In a motor-driven prosthetic thumb, one part holds the gearmotor and serves as the thumb's bone. Distances run along the thumb from its flexion axis.

Requirements:
- Fits the knuckle housing's 14 mm bore, which runs from 7.8 to the foot face at 15. Three M2 countersunk screws enter at 11.7, at 0°, 90° and 180°.
- Seats a thrust bearing 5 × 10 × 4 from 5.7 to 9.7, then a bush 6.5 × 2.8 for the worm's 5 mm journal. The worm pushes outward with 554 N.
- Takes a 13 mm gearmotor: face at 20, tail at 60, M8 × 0.5 nose 3.5 long. It has no flats and must be gripped to tighten it.
- A plastic sleeve of 17.3 mm bore slides over. A cap is held by three M1.6 grub screws at 51.3, at 48°, 132° and 195°.
- Bears a 50 N knock, in the plane of flexion (90°), at 72.

Quantity: 100 a year.

Everything here is coaxial, so the part is turned from 7075-T6 bar: spigot and bearing seats from one end, the motor's room from the other. The cross holes are drilled in a jig.

The worm's thrust lands on the seat at 9.7 and leaves through the three M2 screws, 554 / 3 = 185 N each, about 90 MPa in shear. The gearmotor is out of that path.

Outside is 17 mm, which lets the sleeve slide. Inside is 13.5 mm round the motor. The 1.75 mm wall gives the M1.6 grub screws five turns of thread.

Pliers reach the gearhead through a 10 mm window in each side, at 27.5. The windows lie on the neutral axis when the thumb is knocked in its plane of flexion. There 50 N × 44.5 mm = 2.2 N m makes only about 9 MPa. The tube ends at 57, and the motor's tail stands out by 3 mm.

CAD program (build123d, mm):

```python
"""Thumb tube. z is 0 at the flexion axis and negative outward along the thumb.
The cap's screw holes are drawn the other way up and turned over, which brings -15 degrees to 195."""

import math
from build123d import *

WORM_COLLAR = (-5.7, -5)
FOOT_BUSH_D = 6.5
FOOT_BUSH_FROM = -12.7
THRUST_D = 10
THRUST_HEIGHT = 4
FOOT = -15
SPIGOT_D = 14
FLANGE_END = -20
NOSE_D = 8
NOSE_PITCH = 0.5
FLANGE_BORE = 7.5
FLANGE_TOP, THRUST_SEAT, FLANGE_RELIEF_TOP, SHAFT_HOLE_D = -8, WORM_COLLAR[0] - THRUST_HEIGHT, FOOT + 0.5, 5.5
GEARHEAD_LENGTH = 15
FLANGE_SCREW_Z = -11.7
FLANGE_SCREW_WAYS = (0, 90, 180)
PLAY = 0.03
SMALL_THREAD = 1.6
LEAD_IN = 0.3
TUBE_D = 17
TUBE_BORE = 13.5
TUBE_END = 57
TUBE_WINDOW_D, TUBE_WINDOW_Z = 10, FLANGE_END - GEARHEAD_LENGTH / 2   # through both walls, for the pliers that screw the gearhead home
CAP_SCREW_Z = 51.3
CAP_SCREW_WAYS = (48, 132, -15)


def polar(r, degrees):
    return r * math.cos(math.radians(degrees)), r * math.sin(math.radians(degrees))


def rod(d, start, way, length):
    return Solid.make_cylinder(d / 2, length, Plane(start, z_dir=way))


def spin(outline):
    """A solid of revolution about z from corners (diameter, z)."""
    return Solid.revolve(Face(Wire.make_polygon([(d / 2, 0, z) for d, z in outline])), 360, Axis.Z)


def flange_outline():
    """Spigot and bores, from the foot's face round to the gearhead's."""
    thread_top = FLANGE_RELIEF_TOP - 2 * NOSE_PITCH
    return [(SPIGOT_D - PLAY, FOOT), (SPIGOT_D - PLAY, FLANGE_TOP - 0.3), (SPIGOT_D - 0.6, FLANGE_TOP), (THRUST_D + 0.62, FLANGE_TOP), (THRUST_D + 0.02, FLANGE_TOP - 0.3), (THRUST_D + 0.02, THRUST_SEAT),
            (FOOT_BUSH_D + 2 * LEAD_IN, THRUST_SEAT), (FOOT_BUSH_D, THRUST_SEAT - LEAD_IN), (FOOT_BUSH_D, FOOT_BUSH_FROM), (SHAFT_HOLE_D, FOOT_BUSH_FROM),
            (SHAFT_HOLE_D, FLANGE_RELIEF_TOP), (FLANGE_BORE, FLANGE_RELIEF_TOP), (FLANGE_BORE, thread_top), (NOSE_D, thread_top), (NOSE_D, FLANGE_END)]


def flange_holes():
    return [rod(2, (0, 0, FLANGE_SCREW_Z), (*polar(1, way), 0), SPIGOT_D) for way in FLANGE_SCREW_WAYS]


def cap_screw_holes(d):
    return [rod(d, (*polar(6, way), CAP_SCREW_Z), (*polar(1, way), 0), 10) for way in CAP_SCREW_WAYS]


with BuildPart() as tube:   # the thumb's bone: a motor flange that runs on round the gearmotor
    add(spin([*flange_outline(), (TUBE_BORE, FLANGE_END), (TUBE_BORE, -TUBE_END), (TUBE_D - 0.8, -TUBE_END), (TUBE_D, -TUBE_END + 0.4), (TUBE_D, FOOT)]))
    add([*flange_holes(), *(Rot(0, 180, 0) * hole for hole in cap_screw_holes(SMALL_THREAD))], mode=Mode.SUBTRACT)
    add(rod(TUBE_WINDOW_D, (-TUBE_D, 0, TUBE_WINDOW_Z), (1, 0, 0), 2 * TUBE_D), mode=Mode.SUBTRACT)

result = tube.part
```
